- Turns a pushrod's lift into the opening of one exhaust valve in a diesel engine.
- Datum: the axis of its fixed shaft, 17.95 in diameter, and the middle of the 22.2 wide slot in which it swings.
- Valve: stem 10 in diameter, 78 to one side of the shaft and 27 along it; its tip stands 3 above the axis when shut.
- Around the valve, a spring retainer 38 across reaches up to 4 below the axis.
- Pushrod: 57.8 to the other side, 14 along the shaft the opposite way. It is met by a bought M10 × 1 adjusting screw with a lock nut on top; the centre of the screw's ball lies 4.5 below the axis when the valve is shut.
- The pushrod rises 8; the valve must open at least 10.
- Up to 1.5 kN at the valve as it opens against the cylinder, 750 times a minute.
- Oil wells out of the adjusting screw, and runs toward the shaft, as the cylinders lean 45° with the pushrod's side up.
- 1,600 a year.

The arms are 77.5 and 57.8 long, so 8 of lift becomes about 10.8 at the valve. Valve and pushrod stand on opposite sides of the hub's middle, so the arm runs skew in plan. That shape would waste much of a milled bar, and 1,600 a year pay for a wax tool, so I cast it in 42CrMo4 and machine only the hub's faces, its bore and oil hole, the thread and the pad. The pad's face is induction-hardened to at least 50 HRC and ground to its radius, true to the bore, from 0.3 left on the casting; as cast it would bear on one edge of the stem's tip and wear.

The hub is 22 wide with 0.1 free at each side, and 28 across over an 18 bore. The valve end is a pad of radius 12, 13 wide, which rolls over the stem's tip. The arm's underside rises toward the pad and clears the retainer. Toward the valve, the arm is weakest just short of the pad, about 13 wide and 12 deep, 20 from the valve's tip: 1,500 × 20 × 6 / (13 × 12²) = 96 MPa. A 19 boss, 10 high, holds the adjuster's thread.

A plain bore would get only the oil that creeps in past the hub's faces, though valve and pushrod together press it on the shaft with 1.5 + 1.5 × 77.5 / 57.8 = 3.5 kN. So a 4 hole leads from the top of the hub, at the middle of its width, down into the bore, on the side without load. The screw stands 14 to one side of this hole, and its oil would largely run past; so the arm's top also has a gutter, 5 wide along the shaft and 2 deep, cast in from the boss to the hole. It is wider than the hole, so that the drill clears its walls, and leaves 2 of metal over the bore. The arm is now weakest on this side: 16 along it from the screw, the gutter leaves a section of 1,990 mm⁴ square across the arm, and 2,010 × 16 × 6.5 / 1,990 = 105 MPa, still little for 42CrMo4.

The model, in build123d:

```python
"""Exhaust rocker. X is the shaft's axis, and the middle of the slot lies at x = 6; the valve is toward -Y, and Z is up the valve's stem."""

from math import acos, radians, sin, tan
from build123d import *

BANK_ANGLE = 45
HEAD_X = 91
GEAR_MODULE = 4
CRANK_TEETH = 32
CAM_TEETH = 64
CAM_Z = GEAR_MODULE * (CRANK_TEETH + CAM_TEETH) / 2
VALVE_X, PUSHROD_X = {"inlet": -42, "exhaust": 33}, {"inlet": -44, "exhaust": -8}
ROCKER_HUB = {"inlet": (-47, -27), "exhaust": (-5, 17)}
PUSHROD_Y = CAM_Z * sin(radians(BANK_ANGLE))
ROCKER_Y, ROCKER_Z, ROCKER_SHAFT_D, ROCKER_HUB_D = 78, 141, 18, 28
VALVE_L = 144
PAD_R = 12
PAD_AT = (0.5 - ROCKER_Y, VALVE_L + PAD_R - ROCKER_Z)
ADJUSTER_D = 10
ADJUSTER_BOSS = (0, 10)
ADD, CUT, KEEP = Mode.ADD, Mode.SUBTRACT, Mode.INTERSECT


def bent_line(points, radii, closed=False):
    """Straights through the points, with a tangent arc at each corner that has a radius."""
    points, corners, edges = [Vector(p) for p in points], [], []
    for k, (corner, radius) in enumerate(zip(points, radii)):
        if radius and (closed or 0 < k < len(points) - 1):
            back, on = (points[k - 1] - corner).normalized(), (points[(k + 1) % len(points)] - corner).normalized()
            half = acos(back.dot(on)) / 2
            corners.append((corner + back * (radius / tan(half)), corner + (back + on).normalized() * (radius / sin(half) - radius), corner + on * (radius / tan(half))))
        else:
            corners.append((corner,))
    for k, corner in enumerate(corners):
        if len(corner) == 3:
            edges.append(Edge.make_three_point_arc(*corner))
        following = corners[(k + 1) % len(corners)][0]
        if (closed or k < len(corners) - 1) and (following - corner[-1]).length > 1e-6:
            edges.append(Edge.make_line(corner[-1], following))
    return Wire(edges)


def outline(corners, radius=0):
    """A closed outline through corners (u, v) or (u, v, radius)."""
    return bent_line([c[:2] for c in corners], [c[2] if len(c) > 2 else radius for c in corners], closed=True)


def oblong(u0, u1, v0, v1, radius=0):
    (u0, u1), (v0, v1) = sorted((u0, u1)), sorted((v0, v1))
    return outline([(u0, v0), (u1, v0), (u1, v1), (u0, v1)], radius)


def circle(d, u=0, v=0):
    return Wire.make_circle(d / 2, Plane(origin=(u, v, 0)))


def prism(axis, shape, start, end, mode=ADD, holes=()):
    """Extrudes an outline along X (drawn in y, z), Y (x, z) or Z (x, y)."""
    plane, way = {"X": (Plane.YZ, Vector(1, 0, 0)), "Y": (Plane.XZ, Vector(0, 1, 0)), "Z": (Plane.XY, Vector(0, 0, 1))}[axis]
    sketch = Face(shape if isinstance(shape, Wire) else outline(shape), list(holes))
    add(Solid.extrude(Pos(way * start) * plane.location * sketch, way * (end - start)), mode=mode)


def disc(axis, d, start, end, at=(0, 0), mode=ADD, bore=0):
    prism(axis, circle(d, *at), start, end, mode, [circle(bore, *at)] if bore else ())


def turned(axis, profile, at=(0, 0), mode=ADD):
    """Revolves corners (radius, along) or (radius, along, fillet) about an axis through the point."""
    frame = {"X": Pos(0, *at) * Rot(0, 90, 0), "Y": Pos(at[0], 0, at[1]) * Rot(-90, 0, 0), "Z": Pos(*at, 0)}[axis]
    add(frame * Solid.revolve(Plane.XZ.location * Face(outline(profile)), 360, Axis.Z), mode=mode)


def stepped(start, *steps, bore=0):
    """The profile of a shaft or sleeve from steps (diameter, up to)."""
    profile = [(bore / 2, start)]
    for d, end in steps:
        profile += [(d / 2, start), (d / 2, end)]
        start = end
    return [*profile, (bore / 2, start)]


def rocker_casting(kind):
    (left, right), valve, pushrod, tail, (nose, top) = ROCKER_HUB[kind], VALVE_X[kind], PUSHROD_X[kind], PUSHROD_Y - ROCKER_Y, PAD_AT
    with BuildPart() as pad:
        disc("X", 2 * PAD_R, valve - 6.5, valve + 6.5, PAD_AT)
        prism("X", oblong(nose - 8, nose + 8, 0, top - 2, 2), -HEAD_X, HEAD_X, KEEP)
    middle = (left + right) / 2
    with BuildPart() as gutter:  # leads the screw's oil to the hole in the hub
        prism("Z", [(middle - 2, -3, 2), (middle + 3, -3, 2), (pushrod + 2, tail), (pushrod - 3, tail)], 0, 20)
        prism("X", [(nose, 11), (0, 11), (tail, 7), (tail, 20), (nose, 20)], -HEAD_X, HEAD_X, KEEP)
    with BuildPart() as casting:
        prism("Z", [(valve - 6, nose), (valve + 6, nose), (right - 1, -27, 20), (right - 1, 22, 20), (pushrod + 6, tail), (pushrod - 6, tail), (left + 1, 22, 20), (left + 1, -27, 20)], -20, 20)
        prism("X", [(nose, 5), (-50, -2), (0, -12), (tail, 1), (tail, 9), (0, 13), (-50, 13), (nose, 12)], -HEAD_X, HEAD_X, KEEP)
        disc("X", ROCKER_HUB_D, left - 0.8, right + 0.8)
        add(gutter, mode=CUT)
        disc("Z", ADJUSTER_D + 9, *ADJUSTER_BOSS, (pushrod, tail))
        add(pad)
    return casting.part


kind = "exhaust"

casting, (left, right) = rocker_casting(kind), ROCKER_HUB[kind]
with BuildPart() as arm:
    add(casting)
    turned("X", stepped(left - 1, (32, left), (ROCKER_SHAFT_D, right), (32, right + 1)), mode=CUT)
    disc("Z", ADJUSTER_D, *ADJUSTER_BOSS, (PUSHROD_X[kind], PUSHROD_Y - ROCKER_Y), CUT)
    disc("Z", 4, 0, ROCKER_HUB_D, ((left + right) / 2, 0), CUT)  # oil for the bore, on the side without load

result = arm.part
```
